- This tube pulls the moving contact of an SF6 circuit-breaker pole down by 66.5 mm and leads hot arc gas away. Heights are from its link pin's axis, contacts closed.
- Link: an 8 mm pin carries an insulating rod 8 mm thick, with an end radius of 8.5 mm. The rod tilts up to 16 degrees.
- Guides: two fixed bushes, 18 mm bore, at 17.5 to 27.5 mm and 110.5 to 120.5 mm.
- Top: a partition 8 mm thick, tapped M16 x 1, has its underside at 191.5 mm. The arcing contact, tapped M16 x 1 and 11 mm deep, screws down onto it.
- Gas enters at the top. It must leave between the bushes, through a fixed slot from 35.5 to 80.5 mm, once the tube has moved about 24 mm. None may reach the rod.
- Load: 1.5 kN along the axis, from 60 Nm over the 39.8 mm effective lever at the stroke's end. The rod then tilts 13 degrees, which adds 0.35 kN across the axis at the pin.
- 3,000 a year, each for 10,000 operations.

One bar has to be pull rod, guide and gas pipe. I turn it from drawn chromium copper, which spreads the arc gas's heat and keeps its strength at temperatures that soften plain copper.

The outside is ground to 17.97 mm, 0.03 mm under the bushes. A shoulder at 191.5 mm meets the partition, and the M16 x 1 end reaches 9 mm beyond it, so the arcing contact clamps the partition against the shoulder.

A 10 mm bore runs down from the top to four 7 mm cross holes. These total 154 mm² against the bore's 79 mm², so they don't throttle it. Centred at 105.5 mm, they stay between the bushes for the whole stroke. Below them the bar is solid, which keeps the gas off the rod.

The fork slot is 8.4 mm wide and ends 12 mm above the pin, 3.5 mm clear of the rod's end. Beside the pin hole the two prongs keep 37 mm², so 1.5 kN gives 41 MPa.

The cross holes are the weakest place. At the stroke's end the pin hangs 89 mm below the middle of the lower bush, so 0.35 kN across it bends the tube with 31 Nm there and 25.5 Nm at the holes. Their section modulus is about 205 mm³, which gives 124 MPa, and the pull adds 26 MPa over the 57 mm² left. Drawn chromium copper yields at about 300 MPa, twice the total of 150 MPa, so the tube holds.

The part in CadQuery (millimetres):

```python
"""Moving tube."""

from math import cos, radians, sin, sqrt
import cadquery as cq

SHAFT_Y, SHAFT_Z = 25, 51
CRANK_R, ROD_L = 48, 85
CLOSED = 8
FORK_W = 8.4
PIN_D = 8


def crank_pin(angle):
    return SHAFT_Y - CRANK_R * sin(radians(angle)), SHAFT_Z + CRANK_R * cos(radians(angle))


def wrist_pin(angle):
    y, z = crank_pin(angle)
    return z + sqrt(ROD_L**2 - y**2)


WRIST_Z = wrist_pin(CLOSED)
SKIRT_Z = 287
WALL_Z = 86
TUBE_THREAD = 16
TUBE_D, TUBE_PLAY, TUBE_BORE, TUBE_TAIL, TUBE_FORK, EXHAUST_Z, EXHAUST_D = 18, 0.03, 10, 10, 12, 105.5, 7
TUBE_NECK = SKIRT_Z + WALL_Z - WRIST_Z
TUBE_TOP = TUBE_NECK + 17
TUBE_DEPTH = TUBE_TOP - EXHAUST_Z + EXHAUST_D / 2 + 0.5  # it is solid from the exhaust holes to the fork
TUBE_OUT = [(TUBE_D - 2, -TUBE_TAIL), (TUBE_D - TUBE_PLAY, 2 - TUBE_TAIL), (TUBE_D - TUBE_PLAY, TUBE_NECK), (TUBE_THREAD - 1.4, TUBE_NECK),
            (TUBE_THREAD - 1.4, TUBE_NECK + 2), (TUBE_THREAD, TUBE_NECK + 2), (TUBE_THREAD, TUBE_TOP - 0.7), (TUBE_THREAD - 1.4, TUBE_TOP)]


def section(outside):
    """Half section of a solid turned piece."""
    points = [(0, outside[0][1]), *[(d / 2, z) for d, z in outside], (0, outside[-1][1])]
    return cq.Workplane("XZ").polyline(points).close()


def drilled(d, depth):
    """The room of a blind hole under z = 0, with the drill's point."""
    return (
        cq.Workplane("XZ")
        .polyline([(0, 0), (0, -depth - 0.3 * d), (d / 2, -depth), (d / 2, 0)])
        .close()
        .revolve(360, (0, 0), (0, 1))
    )


def cross_hole(plane, d, z):
    """The room of a hole right across the tube at height z."""
    return cq.Workplane(plane, origin=(0, 0, z)).circle(d / 2).extrude(TUBE_D, both=True)


fork = cq.Workplane("XY", origin=(0, 0, -TUBE_TAIL)).box(
    FORK_W, TUBE_D, TUBE_FORK + TUBE_TAIL, centered=(True, True, False)
)

tube = (
    section(TUBE_OUT)
    .revolve(360, (0, 0), (0, 1))
    .cut(drilled(TUBE_BORE, TUBE_DEPTH).translate((0, 0, TUBE_TOP)))
    .cut(fork)
    .cut(cross_hole("YZ", PIN_D, 0))
    .cut(cross_hole("YZ", EXHAUST_D, EXHAUST_Z))
    .cut(cross_hole("XZ", EXHAUST_D, EXHAUST_Z))
)

result = tube
```
